- Joins the two tubes of a robot's upper arm to the servo that bends its elbow.
- Datum: the elbow axis, along x; z runs up the arm, y backward.
- Servo: 43 mm wide in x, 40 mm in y, upper end at z = 50. M2.5 threads, 6 mm deep, in both sides at y = ±16, z = 45.
- Tubes: each ends in a socket 25 mm across that stands on z = 59 at y = ±13 and holds an M4 screw reaching 7 mm below.
- Elbow cover: M3 screws enter from the planes y = ±20 at x = -18 and -8, z = 54.5. Two more enter from x = 24.5 at y = ±10, z = 53. Each reaches about 5 mm in.
- Torque about x: 8.4 N m at peak. The hand carries 0.1 kg.
- The shoulder lifts this weight at about 0.24 m, so keep it light.
- Left and right arms; 24 a year.

Everything meets in the 9 mm between the servo's end and the sockets, so that becomes a solid floor. It is thick enough for the M4 threads and for M3 threads in its edges. Two cheeks, 3 mm thick and 11 mm long, reach down over the servo's sides to its screw holes.

I mill it from 6061 plate. Seven millimetres of thread is ample for M4 in this alloy, and the loads are small: 8.4 N m on four M2.5 screws 32 mm apart is 8.4 / (2 × 0.032) = 130 N on each.

The cheeks stand 43.06 mm apart, 0.03 mm clear on each side. The servo slides in, and the screws close the gap by bending each cheek inward only 0.03 mm.

A window of 34 × 12 mm between the M4 threads takes weight out of the floor. Its 5.3 mm corners suit a 10 mm cutter. Front and back are alike, so the block turned half round serves the other arm.

CAD program (FreeCAD, mm):

```python
"""Elbow block."""

import FreeCAD as App
import Part
from FreeCAD import Vector

X = Vector(1, 0, 0)
Y = Vector(0, 1, 0)


def block(x0, x1, y0, y1, z0, z1):
    return Part.makeBox(x1 - x0, y1 - y0, z1 - z0, Vector(x0, y0, z0))


def rounded(x0, x1, y0, y1, z0, z1, radius):
    """A block with its four upright edges rounded."""
    body = block(x0, x1, y0, y1, z0, z1)
    upright = [e for e in body.Edges if e.BoundBox.ZLength > (z1 - z0) / 2]
    return body.makeFillet(radius, upright)


PITCH = {2.5: 0.45, 3: 0.5, 4: 0.7, 5: 0.8, 6: 1}
CLEARANCE = {2.5: 2.9, 3: 3.4, 4: 4.5, 5: 5.5, 6: 6.6}


def flipped(screws, axis):
    """The same screws on the other side of the plane across that axis."""
    turn = lambda p: p - axis * (2 * p.dot(axis))
    return dict(screws, out=turn(screws["out"]), seats=[turn(p) for p in screws["seats"]])


def clear(*sets):
    """Clearance holes."""
    holes = []
    for screws in sets:
        for seat in screws["seats"]:
            holes.append(Part.makeCylinder(CLEARANCE[screws["d"]] / 2, screws["grip"], seat, screws["out"] * -1))
    return holes


def tap(*sets):
    """Tapped holes: blind with the tap drill three pitches deeper."""
    holes = []
    for screws in sets:
        d, out = screws["d"], screws["out"]
        pitch = PITCH[d]
        thread = screws["length"] - screws["grip"] + 2 * pitch
        for seat in screws["seats"]:
            start = seat - out * screws["grip"]
            holes.append(Part.makeCylinder(d / 2, thread, start, out * -1))
            holes.append(Part.makeCylinder((d - pitch) / 2, thread + 3 * pitch, start, out * -1))
    return holes


SMALL_HALF = 20
SMALL_LONG = 50
SMALL_FACE = 21.5
SMALL_ROW = 16
SMALL_STATIONS = (10, -28, -45)
NECK_CHEEK = 3
CHEEK_X = SMALL_FACE + 0.03
TUBE_APART = 13
ELBOW_TOP = SMALL_LONG + 9
ELBOW_CHEEK_SCREWS = dict(d=2.5, length=8, grip=NECK_CHEEK, out=X,
                          seats=[Vector(CHEEK_X + NECK_CHEEK, y, -SMALL_STATIONS[2]) for y in (-SMALL_ROW, SMALL_ROW)])
ELBOW_COVER_WALL = 3
ELBOW_COVER_SCREWS = dict(d=3, length=8, grip=ELBOW_COVER_WALL, out=Y * -1,
                          seats=[Vector(x, -SMALL_HALF - ELBOW_COVER_WALL, ELBOW_TOP - 4.5) for x in (-18, -8)])
ELBOW_SIDE_SCREW = dict(d=3, length=14, grip=9, out=X,
                        seats=[Vector(CHEEK_X + NECK_CHEEK + 9, -10, ELBOW_TOP - 6)])

half = CHEEK_X + NECK_CHEEK
piece = rounded(-half, half, -SMALL_HALF, SMALL_HALF, SMALL_LONG - 11, ELBOW_TOP, 1)
piece = piece.cut(block(-CHEEK_X, CHEEK_X, -SMALL_LONG, SMALL_LONG, 0, SMALL_LONG))
piece = piece.cut(rounded(-17, 17, -6, 6, SMALL_LONG, ELBOW_TOP, 5.3))
for y in (-TUBE_APART, TUBE_APART):
    piece = piece.cut(Part.makeCylinder(2, ELBOW_TOP - SMALL_LONG, Vector(0, y, SMALL_LONG)))
holes = clear(ELBOW_CHEEK_SCREWS, flipped(ELBOW_CHEEK_SCREWS, X))
holes += tap(ELBOW_COVER_SCREWS, flipped(ELBOW_COVER_SCREWS, Y), ELBOW_SIDE_SCREW, flipped(ELBOW_SIDE_SCREW, Y))
for hole in holes:
    piece = piece.cut(hole)

result = piece.removeSplitter()
Part.show(result)
```
